On top of a desktop arm's turntable, this part clamps a bearing's inner ring (75 mm bore, 82 mm outside) from above and carries the shoulder. Four M4 screws on a 70.5 mm circle, on the x and y axes, pull it toward a plate below; a fixed plate with an 86 mm bore surrounds it at the same height. From the centre, the shoulder's cradle is held by M2 screws at (±5, -7) and (±12.5, 22), and servo leads rise through a grommet for a 14 mm hole at (0, 21); the shoulder can tip the part with 2.45 N m and the base servo turns it with 1.7 N m, indoors, in 2,000 arms a year.

A flat disc does the whole job, so it is laser-cut from 1.52 mm 5052 sheet, tumbled and anodised blue.

Its diameter is 84 mm. That covers the bearing's inner ring with 1 mm to spare all round and leaves 1 mm to the fixed plate outside it.

The M4 screws, in 4.5 mm holes, pass only 0.25 mm inside the bearing's bore, so the disc bends little between screw and ring.

The cradle's rows of screws lie 29 mm apart. At the shoulder's stall each M2 screw then pulls with 2.45 / 0.029 / 2 = 42 N, which thin sheet over a nut can take. The 14 mm hole holds the grommet, which keeps the leads off the cut edge.

The model, in build123d:

```python
"""Turning disc."""

import math
from build123d import *

SHEET = 1.52
CLEAR_M2 = 2.4
CLEAR_M4 = 4.5
DISC_D = 84
DISC_CIRCLE = 70.5
TURRET_LEAD = (0, 21)  # the bus leads pass here, beside the base servo at both ends of the swing
GROMMET_HOLE = 14
CRADLE_SCREWS = [(s * x, y) for x, y in ((5, -7), (12.5, 22)) for s in (1, -1)]
LOW = (Align.CENTER, Align.CENTER, Align.MIN)


def polar(r, degrees):
    return (r * math.cos(math.radians(degrees)), r * math.sin(math.radians(degrees)))


def ring(circle, start=0):
    """Four places on a hole circle."""
    return [polar(circle / 2, start + 90 * k) for k in range(4)]


def holes(places, d):
    """Circles in the sketch that is being drawn."""
    with Locations(*places):
        Circle(d / 2)


with BuildPart() as disc:
    Cylinder(DISC_D / 2, SHEET, align=LOW)
    with BuildSketch():
        holes(ring(DISC_CIRCLE), CLEAR_M4)
        holes(CRADLE_SCREWS, CLEAR_M2)
        holes([TURRET_LEAD], GROMMET_HOLE)
    extrude(amount=SHEET, mode=Mode.SUBTRACT)

result = disc.part
```
